Needed: the fixed body of a small outrunner motor that drives a ducted fan. Distances are from its mounting face, forward positive.

- Duct seat: flat, 21.2 mm across, with a 9.00 mm hole and four 2.2 mm holes on a 14 mm circle. M2 screws enter from the front and reach 3.2 mm behind the face.
- Two bearings, 3 × 7 × 3 mm: front face of one at +25 mm, rear face of the other at −20.7 mm.
- Stator: bore 8.66 mm, from −6.6 to −17.4 mm, its front face bare to 10.2 mm diameter. Coil ends rise 2.6 mm above it.
- Rotating bell: 25.6 mm across, front edge at −6.5 mm.
- Three 2.4 mm leads leave sideways.
- The fan's middle is at +26.7 mm; it turns at 55,000 rpm, so the front bearing must be held stiffly.
- Loads: 9.5 N forward on the rear bearing, 0.1 N·m, about 40 W of heat.
- Visible surfaces purple.
- 30,000 a year.

Both bearings must share an axis with the duct's hole, so I make one piece, turned from 6061 bar and anodised purple. Register, mounting face and front bearing seat are cut in one chucking.

The front tower is 8.8 mm across, which passes the 9 mm hole with 0.1 mm a side, and has a 6 mm bore. It gives about 3,700 N/mm at the bearing. An 8.98 mm register, 2.3 mm long, centres the motor.

Behind the face, a 3.75 mm plate holds the M2 threads. An 8.6 mm tube takes the stator with a 0.03 mm bond line, against a 10 mm shoulder. The rear bearing's seat opens backward, so thrust presses the bearing on its shoulder and not on glue.

Six 3.7 mm vents through the sloping skirt let air to the coils. A 9.6 mm slot is cut deeper than the plate, so the winding's ends pass through it to the leads.

The model, in CadQuery:

```python
"""Motor base."""

import cadquery as cq

BEARING_D = 7
BEARING_W = 3
BEARING_PLAY = 0.02
SEAT_EDGE = 0.15
SHIM_T = 0.3
MOTOR_D = 25.6
CAP_CONE_H = 6
CAP_RIM_H = 1
CAP_SPIGOT_H = 2
LEAD_IN = 0.3
CAP_FLOOR = 5.5
FLUX_L = 13
MAGNET_L = FLUX_L - CAP_SPIGOT_H
LAMINATIONS, LAMINATION_T = 54, 0.2  # thin, for 2,750 Hz
STACK = LAMINATIONS * LAMINATION_T
BASE_H, BASE_RIM_H, NECK_D, NECK_H = 5.5, 1, 20.8, 0.7
PLATE_T, RECESS_D, TUBE_SHOULDER_D, TUBE_D, TUBE_BORE = 3.75, 22.4, 10, 8.6, 6
TOWER_D, TOWER_L = 8.8, 25  # it carries the front bearing up to the blades, which keeps the first whirl above top speed
REGISTER_D, REGISTER_PLAY, REGISTER_H = 9, 0.02, 2.3  # it centres the motor in the duct's reamed hole
VENT_D, VENT_OFFSET = 3.7, 25  # a vent to each side of a screw, save at the lead slot
MOUNTS = 4
MOUNT_D = 2
MOUNT_PCD = 14
MOUNT_AT = 7.5
MOUNT_ANGLES = [MOUNT_AT + 360 / MOUNTS * k for k in range(MOUNTS)]
LEAD_AT, LEAD_SLOT_W, LEAD_SLOT_H, LEAD_SLOT_FROM, LEAD_SLOT_R = MOUNT_AT + 180 / MOUNTS, 9.6, 4.2, 6.5, 2.5
VENT_ANGLES = [a + side * VENT_OFFSET for a in MOUNT_ANGLES for side in (-1, 1) if abs(a + side * VENT_OFFSET - LEAD_AT) > VENT_OFFSET]
SKIRT_TOP, SKIRT_FOOT = cq.Vector(NECK_D / 2, 0, -NECK_H), cq.Vector(MOTOR_D / 2, 0, BASE_RIM_H - BASE_H)
VENT = cq.Plane((SKIRT_TOP + SKIRT_FOOT) * 0.5, xDir=(0, 1, 0), normal=(SKIRT_FOOT - SKIRT_TOP).cross(cq.Vector(0, 1, 0)))
VENT_DEPTH = 6
BELL_GAP = 1
FLUX_Z = CAP_CONE_H + CAP_RIM_H
MAGNET_Z = FLUX_Z + CAP_SPIGOT_H
STACK_Z = MAGNET_Z + (MAGNET_L - STACK) / 2
TUBE_Z = CAP_FLOOR + SHIM_T
MOUNT_Z = FLUX_Z + FLUX_L + BELL_GAP + BASE_H
TUBE_L, TUBE_SHOULDER = MOUNT_Z - TUBE_Z, MOUNT_Z - STACK_Z - STACK


def base_blank():
    seat, bore, post, shoulder = (BEARING_D + BEARING_PLAY) / 2, TUBE_BORE / 2, TUBE_D / 2, TUBE_SHOULDER_D / 2
    tower, register = TOWER_D / 2, (REGISTER_D - REGISTER_PLAY) / 2
    section = [
        (seat, TOWER_L - SEAT_EDGE), (seat + SEAT_EDGE, TOWER_L), (tower - SEAT_EDGE, TOWER_L), (tower, TOWER_L - SEAT_EDGE),
        (tower, REGISTER_H + LEAD_IN), (register, REGISTER_H), (register, 0), (NECK_D / 2, 0),
        (NECK_D / 2, -NECK_H), (MOTOR_D / 2, BASE_RIM_H - BASE_H), (MOTOR_D / 2, -BASE_H), (RECESS_D / 2, -BASE_H), (RECESS_D / 2, -PLATE_T),
        (shoulder, -PLATE_T), (shoulder, -TUBE_SHOULDER), (post, -TUBE_SHOULDER),
        (post, SEAT_EDGE - TUBE_L), (post - SEAT_EDGE, -TUBE_L), (seat + SEAT_EDGE, -TUBE_L), (seat, SEAT_EDGE - TUBE_L),
        (seat, BEARING_W - TUBE_L), (bore, BEARING_W - TUBE_L), (bore, TOWER_L - BEARING_W), (seat, TOWER_L - BEARING_W),
    ]
    return cq.Workplane("XZ").polyline(section).close().revolve(360, (0, 0, 0), (0, 1, 0))


def lead_slot():
    return (
        cq.Workplane("XY")
        .center(LEAD_SLOT_FROM + MOTOR_D / 4, 0)
        .rect(MOTOR_D / 2, LEAD_SLOT_W)
        .extrude(-LEAD_SLOT_H)
        .edges("|Z")
        .fillet(LEAD_SLOT_R)
        .rotate((0, 0, 0), (0, 0, 1), LEAD_AT)
    )


base = base_blank()
vent = cq.Workplane(VENT).circle(VENT_D / 2).extrude(VENT_DEPTH, both=True)
for a in VENT_ANGLES:
    base = base.cut(vent.rotate((0, 0, 0), (0, 0, 1), a))
mounts = cq.Workplane("XY").polarArray(MOUNT_PCD / 2, MOUNT_AT, 360, MOUNTS).circle(MOUNT_D / 2).extrude(-BASE_H)

result = base.cut(mounts).cut(lead_slot())
```
